- Two interchangeable level rails carry a bag-handling module of up to 140 kg on a packing machine.
- Behind: a flat face leaning 26.6° from vertical, laid out for 40 series profile, slot 8, M8.
- In front, from the rail's mid-length and mid-height: the upper rail holds a base plate by M8 screws in rows 20 mm above and below, at ±150 and ±450 mm. The lower rail uses only the upper of these rows for the plate.
- The lower rail's other row holds a cylinder foot by two M8 screws, 139 and 228 mm to one side. The foot also stands on a machine pad 40 mm proud of the face.
- Shaft bearings sit on the plate at ±555 mm and need backing.
- The foot's two screws pull outwards with 3 kN: half of the cylinder's 3.7 kN outward pull, plus 1.2 kN from tipping.
- Indoors, 5 to 40 °C. 80 a year.

The machine's face is laid out for 40 series profile, so the rail is a stock 40 x 80 section in 6063-T6, anodised and sawn to length. Only the burrs at its ends need brushing.

- **40 mm deep:** the rail's front comes level with the machine's pad, so the cylinder foot stands flat on both.
- **80 mm high:** each broad face has two slots, 40 mm apart. On the lower rail one serves the base plate and the other the foot. A 40 x 40 section would have a single slot there.
- **Slots:** 8 mm wide at the mouth, behind lips 4.5 mm thick. M8 nuts slide in from the ends, so no hole is drilled, and one part serves both places although their screws stand differently.
- **1,140 mm long:** the ends reach 15 mm past the middle of each bearing, so the plate is backed there.

The slots' mouths have a 0.5 mm radius. The two 6.8 mm core bores belong to the profile.

The part in build123d (millimetres):

```python
"""Frame rail."""

import math
from build123d import *

SIDES = (-1, 1)
CORE = {3: 2.5, 4: 3.3, 5: 4.2, 6: 5, 8: 6.8, 10: 8.5, 14: 12}
LIP_ROUND = 0.5
RAIL_SIZE = 40
RAIL_LENGTH = 1140
RAIL_SLOT, RAIL_LIP, RAIL_SLOT_DEPTH, RAIL_CAVITY, RAIL_WEB = 8, 4.5, 12.2, 20, 3
RAIL_CORNER, RAIL_HOLLOW, RAIL_CELL, RAIL_CELL_EDGE = 4, ((18, -8), (18, 8), (11, 8), (5, 14), (-5, 14), (-11, 8)), (5.5, 5.5, 1.5), 5


def t_slot(size, opening, lip, depth, cavity, web):
    """Corners of the slot in the +x face of a square profile cell."""
    face, slant = size / 2, web / math.sqrt(2)
    half = [(face, opening / 2), (face - lip, opening / 2), (face - lip, cavity / 2), (cavity / 2 + slant, cavity / 2), (face - depth, face - depth - slant)]
    return half + [(x, -y) for x, y in reversed(half)]


def slot_lips(section):
    """The sharp corners at which a profile's slots open into its four faces."""
    corners = [corner for axis in (Axis.X, Axis.Y) for end in (0, -1) for corner in section.vertices().group_by(axis)[end]]
    rounded = section.edges().filter_by(GeomType.CIRCLE).vertices()
    return [corner for corner in corners if corner not in rounded]


slot = t_slot(RAIL_SIZE, RAIL_SLOT, RAIL_LIP, RAIL_SLOT_DEPTH, RAIL_CAVITY, RAIL_WEB)
with BuildPart() as rail:
    with BuildSketch(Plane.XZ) as section:
        RectangleRounded(RAIL_SIZE, 2 * RAIL_SIZE, RAIL_CORNER)
        with Locations(*[Pos(0, s * RAIL_SIZE / 2) * Rot(0, 0, turn) for s in SIDES for turn in (0, s * 90, 180)]):
            Polygon(*slot, align=None, mode=Mode.SUBTRACT)
        fillet(slot_lips(section), LIP_ROUND)
        Polygon(*RAIL_HOLLOW, *[(-x, -y) for x, y in RAIL_HOLLOW], align=None, mode=Mode.SUBTRACT)
        with GridLocations(1, RAIL_SIZE, 1, 2):
            Circle(CORE[8] / 2, mode=Mode.SUBTRACT)
        with GridLocations(RAIL_SIZE - 2 * RAIL_CELL_EDGE, 2 * (RAIL_SIZE - RAIL_CELL_EDGE), 2, 2):
            RectangleRounded(*RAIL_CELL, mode=Mode.SUBTRACT)
    extrude(amount=RAIL_LENGTH / 2, both=True)

result = rail.part
```
